- The toothed root of a claw's second jaw. It is turned by the first jaw's teeth and carries a stack of fingers.
- Datum: its pivot; y points to the fingertips in the zero position.
- Mating gear: pivot at (-27.5, 0), module 2.5, 20° pressure angle, equal to an 11-tooth wheel. In the zero position one of this part's teeth is centred 3.3° off the line of centres, on the fingers' side.
- Travel: 23° inwards, 50° outwards.
- Pivot bearing: 9 mm outside, with a flange 10.3 mm across on top. A thrust washer, 21 mm across, lies underneath.
- Finger stack: one M3 clamp screw at (14.5, 28.6), adjustable by at least 5 mm towards the pivot.
- Load: 2.1 N m if this jaw alone is blocked.
- 1,000 a year.

At 2.1 N m a tooth takes 2.1 / 0.01375 = 153 N. Acting near the tip, that bends a 2 mm thick tooth at about 160 N/mm² where the root fillet begins. Aluminium would be close to yielding and its flanks would wear, so the part is 420 stainless, hardened after cutting.

At 1,000 a year the laser can cut teeth and arm in one outline, with no gear cutting. There are six teeth, more than the 73° of travel uses, with round tips and 1 mm root fillets. Each tooth is thinned by 0.15 mm for backlash.

The bearing's seat is 8.99 mm, a light press. It is cut small and ground last, because hardening moves it.

A slot 3.2 mm wide runs 7 mm back from the clamp point at 60°, so the fingers can be set before the screw is tightened. The arm also has a 9 mm hole.

The part in build123d (millimetres):

```python
"""Idle carrier."""

import math
from build123d import *

M3_CLEAR = 3.2
SHEET = 2
JAW_BEARING = (4, 9, 4, 10.3, 1)  # F684ZZ, 225 N static
SEAT_PRESS = 0.01  # the bearing's ground seat is this much under size
MODULE, TEETH, PRESSURE_ANGLE, BACKLASH = 2.5, 11, 20, 0.15
TOOTH_COUNT, TOOTH_ROOT_R, TOOTH_FLANK_R, TOOTH_TIP_R = 6, 10.6, 15.9, 16.4  # contact ratio 1.24
TOOTH_PITCH = 360 / TEETH
FIRST_TOOTH = 144  # of the idle jaw, degrees from x
JAW_X = MODULE * TEETH / 2
CARRIER_ARM = [(9.5, 0.2, 0), (18, 11.5, 4), (19.5, 30.5, 3), (12.5, 35, 3), (6.3, 23.5, 1.5), (6, 21, 1), (3.3, 21, 0.8),
               (-5, 9, 0)]
CARRIER_HOLE_AT, CARRIER_HOLE = (11.3, 14.3), 9
FINGER_AT, SLOT_L, SLOT_ANGLE = (14.5, 28.6), 7, 60


def polar(r, angle):
    return r * math.cos(math.radians(angle)), r * math.sin(math.radians(angle))


def rounded_outline(corners):
    """A face through (x, y, corner radius)."""
    with BuildSketch() as s:
        with BuildLine():
            Polyline([c[:2] for c in corners], close=True)
        make_face()
        for x, y, r in corners:
            if r:
                fillet(s.vertices().sort_by_distance((x, y, 0))[0], r)
    face = s.face()
    return face if face.normal_at().Z > 0 else -face


def tooth():
    """One tooth along x: involute flanks as arcs, radial below the base circle, and a round tip."""
    pitch_r = JAW_X
    base_r = pitch_r * math.cos(math.radians(PRESSURE_ANGLE))

    def flank(r, side):
        involute = lambda at: math.tan(math.acos(base_r / at)) - math.acos(base_r / at)
        half = (math.pi * MODULE / 2 - BACKLASH) / (2 * pitch_r) + involute(pitch_r) - involute(r)
        return polar(r, side * math.degrees(half))

    foot = TOOTH_ROOT_R - 1
    with BuildSketch() as s:
        with BuildLine():
            for side in (-1, 1):
                ThreePointArc(flank(base_r, side), flank((base_r + TOOTH_FLANK_R) / 2, side), flank(TOOTH_FLANK_R, side))
                x, y = (v * foot / base_r for v in flank(base_r, side))
                Line(flank(base_r, side), (x, y))
            Line((x, y), (x, -y))
            ThreePointArc(flank(TOOTH_FLANK_R, -1), (TOOTH_TIP_R, 0), flank(TOOTH_FLANK_R, 1))
        make_face()
    return s.sketch


def carrier(first_tooth):
    """A jaw's toothed root and arm, about its pivot, as it lies on the right of the claw."""
    with BuildSketch() as s:
        Circle(TOOTH_ROOT_R)
        with PolarLocations(0, TOOTH_COUNT, first_tooth, TOOTH_COUNT * TOOTH_PITCH):
            add(tooth())
        roots = [v for v in s.vertices() if abs(math.hypot(v.X, v.Y) - TOOTH_ROOT_R) < 0.01 and abs(v.Y) > 0.01]
        fillet(roots, 0.4 * MODULE)
        add(rounded_outline([(0, 0, 0), *CARRIER_ARM]))
        with Locations(CARRIER_HOLE_AT):
            Circle(CARRIER_HOLE / 2, mode=Mode.SUBTRACT)
        with Locations(Vector(FINGER_AT) - Vector(polar(SLOT_L / 2, SLOT_ANGLE))):
            SlotCenterToCenter(SLOT_L, M3_CLEAR, SLOT_ANGLE, mode=Mode.SUBTRACT)
    return s.sketch


with BuildPart() as p:
    with BuildSketch():
        add(carrier(FIRST_TOOTH))
        Circle((JAW_BEARING[1] - SEAT_PRESS) / 2, mode=Mode.SUBTRACT)
    extrude(amount=SHEET)

result = p.part
```
